- Passes the clamping force of a robot's base through the soft core of a worktop to the steel plate below.
- The core is 24 mm thick, with a round hole of 221 for this part.
- Above lies an 8 mm metal top, and on that the robot's base flange, 220 across. Below lies a flat steel plate, 230 across.
- Six M8 screws pass through on a 198 circle, evenly spaced, at about 15 kN each.
- The robot tips its base with up to 260 N·m.
- Indoors, with some coolant about.
- One per robot, 150 a year.

If the core took the clamping force it would creep and the screws would loosen. A metal ring as high as the core, 24 mm, takes it instead.

I turn it from thick 6061 tube, which wastes less than a disc. The outside is 220, as wide as the base's flange and an easy fit in the hole. The bore is 176. That centres the six 9 mm holes in the ring's width, with 6.5 mm of metal on either side.

Six screws at 15 kN press on about 13,300 mm², which is 7 MPa. The 260 N·m adds at most 4 x 260 / (6 x 0.198) = 0.9 kN to a screw, far below its preload. Both outer edges have a 0.5 mm chamfer, so the ring drops into the hole.

CAD program (CadQuery, mm):

```python
"""Riser. Carries the base's bolts through the table's core"""

import cadquery as cq

LEAD = 0.5
CLEAR = {3: 3.4, 4: 4.5, 5: 5.5, 6: 6.6, 8: 9.0}
FLANGE_D = 220
BASE_CIRCLE = 198
BASE_BOLTS = 6
CORE_T = 24
RISER_BORE = 176


result = (
    cq.Workplane("XY")
    .circle(FLANGE_D / 2)
    .extrude(CORE_T)
    .edges("%CIRCLE")
    .chamfer(LEAD)
    .faces(">Z")
    .workplane(origin=(0, 0, CORE_T))
    .hole(RISER_BORE)
    .faces(">Z")
    .workplane(origin=(0, 0, CORE_T))
    .polarArray(BASE_CIRCLE / 2, 0, 360, BASE_BOLTS)
    .hole(CLEAR[8])
)
```
